The moving ends of a scissor lift roll inside steel channels. We need the roller, four to a machine, 800 a year.

Distances run outward from the end of the scissor's 34 mm cross tube.
- A stub axle has a collar, 30 mm in diameter, from 0 to 4 mm, then a 20 mm journal. A circlip retains the roller from 29.8 mm.
- A dry bush, 20 × 23 × 25 mm, runs on the journal.
- The channel lies on its side, open toward the tube. It is 53 mm high inside and 63 outside; its edges are at 2 mm and its back at 37 mm.
- The scissor arm's face is 26 mm inboard of the tube's end.

The roller travels 770 mm and carries up to 5.3 kN, against either flange. It must also keep the scissor from wandering sideways by more than about 1 mm. No regular greasing; rain and grit.

Two jobs share one turned piece: the tread carries the load, and a flange guides the scissor sideways.

The tread is 51.5 mm in diameter, 1.5 mm less than the channel's inside height, so it touches only one flange at a time and can roll. The guiding flange is 59 mm, which overlaps each channel edge by 3 mm and stays inside the channel's outer height. It runs 0.6 mm clear of the edges when the roller stands midway in its end play. A side push first slides the roller 0.4 mm to the collar, so the scissor can wander 0.6 + 0.4 = 1 mm to either side. With a gap of 1 mm it could wander 1.4 mm, 0.4 mm too far. At 0.6 mm the flange still clears the edges by 0.2 mm when the roller lies against the circlip.

To reach that position the flange has to sit back over the cross tube's end. A 36 mm recess clears both the collar and the 34 mm tube, and the recess floor takes end thrust on the collar.

The bush is pressed into a 23 mm bore. At 5.3 kN it sees 5,300 / (20 × 25) = 10.6 MPa, which suits a dry lining. I use C45, zinc-plated. Tread, flange and bore are cut in one chucking so that they run true.

The part in FreeCAD (millimetres):

```python
"""Slider roller."""

import FreeCAD as App
import Part
from FreeCAD import Vector

RAIL = (63, 40, 5)
FRAME_W = 766
BUSH_D, BUSH_L = 23, 25
CROSS_TUBE_L = 682
SLIDER_D = 51.5
STUB_COLLAR_T = 4
SLIDER_FLANGE_D, SLIDER_FLANGE_T, SLIDER_RECESS, FLANGE_PLAY = 59, 5, 36, 0.6  # with the end play, the scissor wanders 1 mm
SLIDER_PLAY = 0.4


def half_section(*points):
    """The half section of a turned piece, as (radius, z)."""
    corners = [Vector(r, 0, z) for r, z in points]
    return Part.Face(Part.makePolygon(corners + corners[:1]))


SLIDER_Y = CROSS_TUBE_L / 2 + STUB_COLLAR_T + SLIDER_PLAY
SLIDER_FLANGE_AT = FRAME_W / 2 - RAIL[1] - FLANGE_PLAY - SLIDER_Y


def slider_outline():
    """From the bore's outer end over tread and flange, and back through the recess, whose floor bears on the stub's collar at z = 0."""
    seat, r, flange, recess, back = BUSH_D / 2, SLIDER_D / 2, SLIDER_FLANGE_D / 2, SLIDER_RECESS / 2, SLIDER_FLANGE_AT - SLIDER_FLANGE_T
    return [(seat, BUSH_L - 0.5), (seat + 0.5, BUSH_L), (r - 0.5, BUSH_L), (r, BUSH_L - 0.5), (r, SLIDER_FLANGE_AT), (flange - 0.5, SLIDER_FLANGE_AT), (flange, SLIDER_FLANGE_AT - 0.5),
            (flange, back + 0.5), (flange - 0.5, back), (recess + 0.5, back), (recess, back + 0.5), (recess, 0), (seat + 0.5, 0), (seat, 0.5)]


roller = half_section(*slider_outline()).revolve(Vector(0, 0, 0), Vector(0, 0, 1), 360)

result = roller
Part.show(result)
```
